Two cameras sit in a cradle that a technician tilts once, by hand, and clamps. This bracket holds the cradle's left side; its mirror image holds the right. 1,000 a year; dry, indoors, out of sight.

Datum: midway between the lenses, on the inner face of the head's front wall; x to the right as seen from behind, y up, z backward.

- The cradle's left side is at x = −40; it reaches from y = −25 to 25. It turns about the line y = 0, z = 11 on a bush 7.95 mm in diameter and 1.9 mm long.
- An M4 thumb screw in the cradle clamps it, at y = −17.3, z = 21 when level.
- Tilt: 10° each way, with a firm stop at both ends.
- The wall has M4 studs at (−28, −60) and (−28, −36).
- Keep clear of a foam gasket, 60 × 35 mm and 4 mm thick, round the datum, and of a circuit board that begins at x = −45.
- The cradle weighs under 0.1 kg; a tug on its leads may add 0.1 N m.
- No side play that could be felt.

An angle does the job: a foot on the wall and an ear beside the cradle. It is laser-cut from 1.52 mm galvanised sheet and bent once. The ear's outer face lies at x = −41.6, 3.4 mm from the board.

The pivot hole is 8 mm, drilled and reamed in a jig after bending, because the bend would shift a hole cut beforehand. The bush is longer than the sheet is thick, so its screw can be tight while the cradle turns.

The thumb screw runs in a curved slot, 4.3 mm wide, 20 mm from the pivot. Its ends stop the screw at 10° up and down. Finger-tight at 0.3 N m, the screw presses with about 375 N and holds 375 × 0.15 × 0.02 = 1.1 N m, far above a tug on the leads.

The foot runs down to y = −68, so both nuts lie below the cradle, where a socket reaches them. Its slots, 6.5 × 4.5 mm, let the bracket slide up to the cradle and take out the play. A cut-out clears the gasket by 1 mm.

The part in CadQuery (millimetres):

```python
"""Left camera bracket."""

import math
import cadquery as cq

SHEET = 1.52  # thickness of the galvanised steel
BEND_R = 1.6  # inside radius of small bends
ADJUSTING_SLOT = (6.5, 4.5)  # for M4 in the feet of bent pieces
AIM = 10  # degrees up and down
PIVOT_Z, CLAMP_RADIUS, CLAMP_ANGLE, CLAMP_SLOT = 11, 20, 30, 4.3
CRADLE_W = 80
BRACKET_ABOVE = 24
BRACKET_BELOW = 68
BRACKET_PLAY = 0.05  # set by sliding each bracket up to the cradle
BRACKET_STUDS = [(x, y) for x in (-28, 28) for y in (-60, -36)]  # under the cradle, where a socket reaches them
BRACKET_X = CRADLE_W / 2 + BRACKET_PLAY + SHEET
BUSH_D = 8
LENS_GASKET = (60, 35)


def sin(degrees):
    return math.sin(math.radians(degrees))


def cos(degrees):
    return math.cos(math.radians(degrees))


CLAMP_Z = PIVOT_Z + CLAMP_RADIUS * sin(CLAMP_ANGLE)


def around_pivot(radius, angle):
    """The point at this radius and angle from the pivot, seen from the side."""
    return (radius * cos(angle), PIVOT_Z + radius * sin(angle))


def make_right_camera_bracket():
    reach, toe = CLAMP_Z + 12, BRACKET_STUDS[-1][0] - 10
    bend = BEND_R + SHEET  # outside radius
    sheet = (
        cq.Workplane("XZ")
        .moveTo(toe, 0)
        .lineTo(BRACKET_X - bend, 0)
        .tangentArcPoint((BRACKET_X, bend), relative=False)
        .lineTo(BRACKET_X, reach)
        .lineTo(BRACKET_X - SHEET, reach)
        .lineTo(BRACKET_X - SHEET, bend)
        .tangentArcPoint((BRACKET_X - bend, SHEET), relative=False)
        .lineTo(toe, SHEET)
        .close()
        .extrude(BRACKET_BELOW, both=True)
    )

    swing = AIM - math.degrees((CLAMP_SLOT - 4) / 2 / CLAMP_RADIUS)  # the slot's ends are the stops
    middle = 180 - CLAMP_ANGLE
    start, end = middle - swing, middle + swing
    inner, outer = CLAMP_RADIUS - CLAMP_SLOT / 2, CLAMP_RADIUS + CLAMP_SLOT / 2
    outline = (
        cq.Workplane("YZ")
        .polyline([(-BRACKET_BELOW, 0), (BRACKET_ABOVE, 0), (BRACKET_ABOVE, 12), (8, reach), (-28, reach), (-BRACKET_BELOW, 10)])
        .close()
        .extrude(2 * BRACKET_X, both=True)
    )
    bush_hole = cq.Workplane("YZ").center(0, PIVOT_Z).circle(BUSH_D / 2).extrude(2 * BRACKET_X)
    clamp_slot = (
        cq.Workplane("YZ")
        .moveTo(*around_pivot(inner, start))
        .threePointArc(around_pivot(inner, middle), around_pivot(inner, end))
        .threePointArc(
            (
                CLAMP_RADIUS * cos(end) - CLAMP_SLOT / 2 * sin(end),
                PIVOT_Z + CLAMP_RADIUS * sin(end) + CLAMP_SLOT / 2 * cos(end),
            ),
            around_pivot(outer, end),
        )
        .threePointArc(around_pivot(outer, middle), around_pivot(outer, start))
        .threePointArc(
            (
                CLAMP_RADIUS * cos(start) + CLAMP_SLOT / 2 * sin(start),
                PIVOT_Z + CLAMP_RADIUS * sin(start) - CLAMP_SLOT / 2 * cos(start),
            ),
            around_pivot(inner, start),
        )
        .close()
        .extrude(2 * BRACKET_X)
    )

    lens_opening = (
        cq.Workplane("XY", origin=(0, LENS_GASKET[1] / 2, 0))
        .box(LENS_GASKET[0] + 2, 2 * LENS_GASKET[1] + 2, SHEET, centered=(True, True, False))
        .edges("|Z")
        .fillet(4)
    )
    stud_slots = cq.Workplane("XY").pushPoints(BRACKET_STUDS).slot2D(*ADJUSTING_SLOT).extrude(SHEET)
    return sheet.intersect(outline).cut(bush_hole).cut(clamp_slot).cut(lens_opening).cut(stud_slots)


result = make_right_camera_bracket().mirror("YZ")
```
